At the back of a slicer, staff turn this part by hand to tighten or free an 8 mm tie rod that holds the knife's cover; the rod's end reaches 28 mm into it and has a 6.5 mm groove, 4 mm wide, 12 mm in. It bears on the flat end of a sleeve, 18 mm outside and 9 mm inside, and on nothing else. The cast wall round the sleeve is oblique: on the rod's axis it lies 18.6 mm ahead of the sleeve's end, but it comes back 1.37 mm for each millimetre below the axis. Tightening takes about 1 N m, which pulls the rod with some 600 N. Hands are wet and greasy, and the shops need 1,500 a year.

The wall decides the outline. Twenty millimetres below the axis it stands 8.8 mm behind the sleeve's end, so a knob of full width at its front face would run into it. This one starts with a 21 mm neck, steps to 28 mm and widens to 40 mm only near its outer end, 33 mm back.

Eight flutes of 4.5 mm radius give wet fingers a hold. They run along the axis, the way the mould opens.

It is bakelite, moulded round the rod, so there is no joint for juice to enter and nothing to work loose. The material fills the rod's groove, whose shoulder of 17 mm² carries 600 N at about 35 MPa. Torque relies on the moulding's grip on the plain rod: 1 N m over 28 mm of length is 0.36 MPa of shear. That grip is worth a test on the first samples.

CAD program (CadQuery, mm):

```python
"""Tie knob."""

import cadquery as cq

TIE_D, TIE_KNOB_L, TIE_GRIP = 8, 37, 28


def turned(outside):
    points = [(0, outside[0][1]), *((d / 2, z) for d, z in outside), (0, outside[-1][1])]
    return cq.Workplane("XZ").polyline(points).close().revolve(360, (0, 0, 0), (0, 1, 0))


def make_tie_rod():
    edge = 0.8
    return turned([
        (TIE_D, -1), (TIE_D, 12), (6.5, 12), (6.5, 16), (TIE_D, 16),
        (TIE_D, TIE_GRIP - edge), (TIE_D - 2 * edge, TIE_GRIP),
    ])


def tie_knob_form():
    knob = turned([(21, 0), (21.4, 3), (28, 4), (40, TIE_KNOB_L - 4), (39.5, TIE_KNOB_L - 1.5), (35, TIE_KNOB_L)])
    # round-ended flute, leaning inward towards the foot
    flute = (
        cq.Workplane("XY")
        .sphere(4.5)
        .union(cq.Workplane("XY").circle(4.5).extrude(-30))
        .rotate((0, 0, 0), (0, 1, 0), 1.5)
        .translate((19.3, 0, 27))
    )
    for k in range(8):
        knob = knob.cut(flute.rotate((0, 0, 0), (0, 0, 1), 45 * k))
    return knob


result = tie_knob_form().cut(make_tie_rod())
```
